A rocking suspension arm on our indoor cart needs something to limit its travel at the front end. Design the rod that hangs from the floor plate and passes through the arm. Heights are below the plate's underside.

The plate is 4 mm thick with one 9 mm hole. A rubber sleeve, 24 mm outside, 13.5 bore and 20 long, hangs on the rod against the plate and stops upward travel. The arm's toe lies between 31 and 49 mm when level and has a slot 17 wide and 28 long for the rod. Downward travel must end on a washer whose top face is at exactly 60 mm. The washer is 30 mm across with a 10.5 hole, 2.5 thick, held by an M10 locknut 11.4 high.

If a front wheel drops into a hole, the toe pulls on the washer with 400 N, 13 mm off the rod's axis. The rod is tightened from above while someone holds it from below, before the arm is fitted. Quantity: 48 a year, dry indoor use.

The stop height must not depend on how far a nut is turned, so I make it a shoulder. The rod is 14 mm in diameter and 60 long, then steps down to an M10 stud. The washer is clamped against that step.

Fourteen millimetres leaves 1.5 each side in the slot and stretches the rubber sleeve by 0.5, so the sleeve stays up. The stud is 20 long: washer and nut take 13.9 and leave 6 of thread showing. The off-centre pull bends its core to 400 x 13 / 53 = about 100 MPa, which this steel takes.

Against the step, the stud has a groove 2.5 wide and 7.8 in diameter. An ordinary thread run-out would leave up to 4 mm unfinished there, more than the washer's 2.5, so the nut could jam before it clamps the washer. The pull bends the groove to 400 x 13 / 47 = about 110 MPa, which the steel takes too. The washer has 1.35 of play all round in the groove, so it is held central while the nut is tightened.

The top is tapped M8, 19 deep, for a screw through the plate. A 4 mm cross hole 48 below the plate takes a pin that stops the rod turning while that screw is tightened.

It is all turning, drilling and threading, so free-cutting steel suits, with zinc plating against rust.

The part in CadQuery (millimetres):

```python
"""Guide rod."""

from math import radians, tan
import cadquery as cq

PITCH = {3: 0.5, 4: 0.7, 5: 0.8, 6: 1, 8: 1.25, 10: 1.5, 12: 1.5, 22: 1}
THREAD_DEPTH = 19  # of the M8 thread in the rod's top
ROD_D, ROD_L, ROD_THREAD, ROD_STUD, TOMMY_D, TOMMY_Z = 14, 60, 10, 20, 4, -48
GROOVE_W, GROOVE_D = 2.5, 7.8  # the stud's thread runs out in it, so that the nut reaches the washer
CORE_D = 6.8


def tapped_hole(d, depth):
    """A blind thread down from z = 0, with the tap drill's run-on and point."""
    core = CORE_D / 2 if d == 8 else (d - PITCH[d]) / 2
    floor = depth + 3 * PITCH[d]
    return (
        cq.Workplane("XZ")
        .polyline([(0, 0), (d / 2, 0), (d / 2, -depth), (core, -depth), (core, -floor), (0, -floor - core * tan(radians(31)))])
        .close()
        .revolve(360, (0, 0), (0, 1))
    )


def rod_profile():
    thread, end = ROD_THREAD / 2, -ROD_L - ROD_STUD
    return [(0, end), (thread - 1, end), (thread, end + 1), (thread, -ROD_L - GROOVE_W), (GROOVE_D / 2, -ROD_L - GROOVE_W), (GROOVE_D / 2, -ROD_L), (ROD_D / 2 - 0.5, -ROD_L), (ROD_D / 2, 0.5 - ROD_L), (ROD_D / 2, 0), (0, 0)]


rod = cq.Workplane("XZ").polyline(rod_profile()).close().revolve(360, (0, 0), (0, 1))
rod = rod.cut(tapped_hole(8, THREAD_DEPTH))

# for a pin that holds it while it is tightened
tommy_hole = cq.Workplane("YZ", origin=(0, 0, TOMMY_Z)).circle(TOMMY_D / 2).extrude(ROD_D, both=True)

result = rod.cut(tommy_hole)
```
